On a robot's levelling rod, each eye turns on a spherical bearing, which would let the rod roll about its own length. A 1.5 mm acetal ring, 38.4 mm inside and 76 mm outside, rubs on the eye to prevent it. Your part backs that ring and also passes the lock nut's clamping force to the bearing.

Measure from the outer face of the bearing's inner ring. The eye's outer face is at 10.5 mm, and the acetal ring needs 0.2 mm of play. The pin is 30 mm thick and ends at 24.5 mm; the M30 nut is 9 mm wide and needs its whole thread. A retaining clip in the eye leaves 49 mm free in the middle. The nut clamps with up to 15 kN. Wet, salty air. Four per robot, 2,400 a year.

Two jobs at two diameters suggest one stepped washer, turned in C45 from bar. Only the flange's rim and its outer face round the nut are painted; the rest is greased. A coat of 0.06 mm in the bore would take more than its 0.1 mm of play on the pin, and paint on the clamped faces would creep and slacken the nut.

The nose goes through the clip and the acetal ring onto the bearing. It is 38 mm across, which leaves 5.5 mm to the clip, and has a 30.1 mm bore to slide on the pin. Its length is 10.5 + 0.2 + 1.5 = 12.2 mm, so the ring keeps its play however hard the nut is tightened.

The flange is 76 mm across, to back the whole ring. It is 3 mm thick: washer and nut then end at 24.2 mm, just inside the pin's end.

The nose has 0.5 mm chamfers, and the bearing's inner ring a corner of about 1 mm at its bore. They touch from 32 to 37 mm across, on 271 mm², so 15 kN gives 55 MPa, which C45 takes easily.

The part in build123d (millimetres):

```python
"""Tie washer. z runs along the pin toward the nut; the outer face of the bearing's inner ring, the brief's zero, is at z = 39.5."""

import math
from collections import namedtuple
from build123d import *

LEAD_IN = 1
TIE_GAP = 27
THRUST = 1.5
THRUST_PLAY = 0.2
TIE_THRUST = (38, 76)
TIE_EYE = (88, 46)
TIE_BEARING = (30, 62, 25)


def half_section(points):
    """The sketch of a round piece: points (radius, z), or (radius, z, blend) for a rounded corner."""
    with BuildSketch(Plane.XZ) as sketch:
        with BuildLine():
            Polyline([p[:2] for p in points], close=True)
        make_face()
        for p in points:
            if any(p[2:]):
                fillet(sketch.vertices().sort_by_distance((*p[:2], 0))[0], p[2])
    return sketch.sketch


def spun(points, at=Location()):
    with BuildPart() as part:
        revolve(half_section(points), Axis.Z)
    return at * part.part


def steps(start, *lands, edge=LEAD_IN, inside=False):
    """The line of a turned face from lands (diameter, up to z), with a chamfer on each edge that stands out."""
    line, way = [], -1 if inside else 1
    for k, (d, end) in enumerate(lands):
        rise = [way * (d - lands[n][0]) / 2 if 0 <= n < len(lands) else 9 for n in (k - 1, k + 1)]
        first, last = (min(edge, max(r, 0)) for r in rise)
        line += [(d / 2 - way * first, start), (d / 2, start + first), (d / 2, end - last), (d / 2 - way * last, end)]
        start = end
    return [p for k, p in enumerate(line) if not k or math.dist(p, line[k - 1]) > 1e-6]


Turned = namedtuple("Turned", "outer inner threads grooves", defaults=((), (), ()))  # threads: diameter, pitch, z at the open end, z at the far end; grooves: diameter, z from and to


def turned_section(shape):
    return half_section([*shape.outer, *(shape.inner[::-1] or [(0, shape.outer[-1][1]), (0, shape.outer[0][1])])])


HOLES = ("drill", "ream", "tap")


def pilot(f):
    """Diameter and full depth of the drill that opens a hole."""
    return {"drill": (f.d, f.depth), "ream": (f.d - 0.3, f.depth), "tap": (round(f.d - f.other + 0.01, 1), f.depth + 3 * f.other)}[f.kind]


def cutter(f):
    """The room that one feature takes, below z = 0, or above it for a flat face."""
    if isinstance(f.d, tuple):
        with BuildPart() as part:
            with BuildSketch():
                if f.kind == "face":
                    Rectangle(*f.d)
                elif 2 * f.other < min(f.d):
                    RectangleRounded(*f.d, f.other)
                else:
                    SlotOverall(*f.d)
            extrude(amount=f.depth if f.kind == "face" else -f.depth)
        return part.part
    r, z = f.d / 2, -f.depth
    if f.kind in HOLES:
        d, depth = pilot(f)
        step = {"drill": [], "ream": [(r, z)], "tap": [(r, z), (d / 2, z)]}[f.kind]
        return spun([(0, 3), (r, 3), *step, (d / 2, -depth), (0, -depth - 0.3 * d)])
    return spun({"face": [(0, 0), (r, 0), (r, -z), (0, -z)],
                 "seat": [(0, 0), (r + LEAD_IN, 0), (r, -LEAD_IN), (r, z), (0, z)],
                 "spigot": [(r - LEAD_IN, 0), (f.other / 2, 0), (f.other / 2, z), (r, z), (r, -LEAD_IN)],
                 "channel": [(r - f.other / 2, 0), (r + f.other / 2, 0), (r + f.other / 2, z), (r - f.other / 2, z)]}.get(f.kind.replace("spot", "face"), [(0, 0), (r, 0), (r, z), (0, z)]))


def machine(features):
    """Cuts the features from the piece being built."""
    for holes in (False, True):
        if tools := [plane * tool for f in features if (f.kind in HOLES) == holes for tool in [cutter(f)] for plane in f.planes]:
            add(tools, mode=Mode.SUBTRACT)


def bush(bore, start, *lands, edge=0.5):
    return Turned(steps(start, *lands, edge=edge), steps(start, (bore, lands[-1][1]), edge=edge, inside=True))


def support_washer(bearing, middle, eye, thrust):
    """It clamps the inner ring of a bearing about middle, and backs the thrust ring on an eye of that half width."""
    back = middle + eye + THRUST_PLAY + THRUST
    return bush(bearing[0] + 0.1, middle + bearing[2] / 2, (thrust[0], back), (thrust[1], back + 3))


TIE_WASHER = support_washer(TIE_BEARING, TIE_GAP, TIE_EYE[1] / 2, TIE_THRUST)
shape = TIE_WASHER
features = ()

with BuildPart() as part:
    revolve(turned_section(shape), Axis.Z)
    for d, z0, z1 in shape.grooves:
        revolve(half_section([(d / 2, z0), (d, z0), (d, z1), (d / 2, z1)]), Axis.Z, mode=Mode.SUBTRACT)
    machine(features)

result = part.part
```
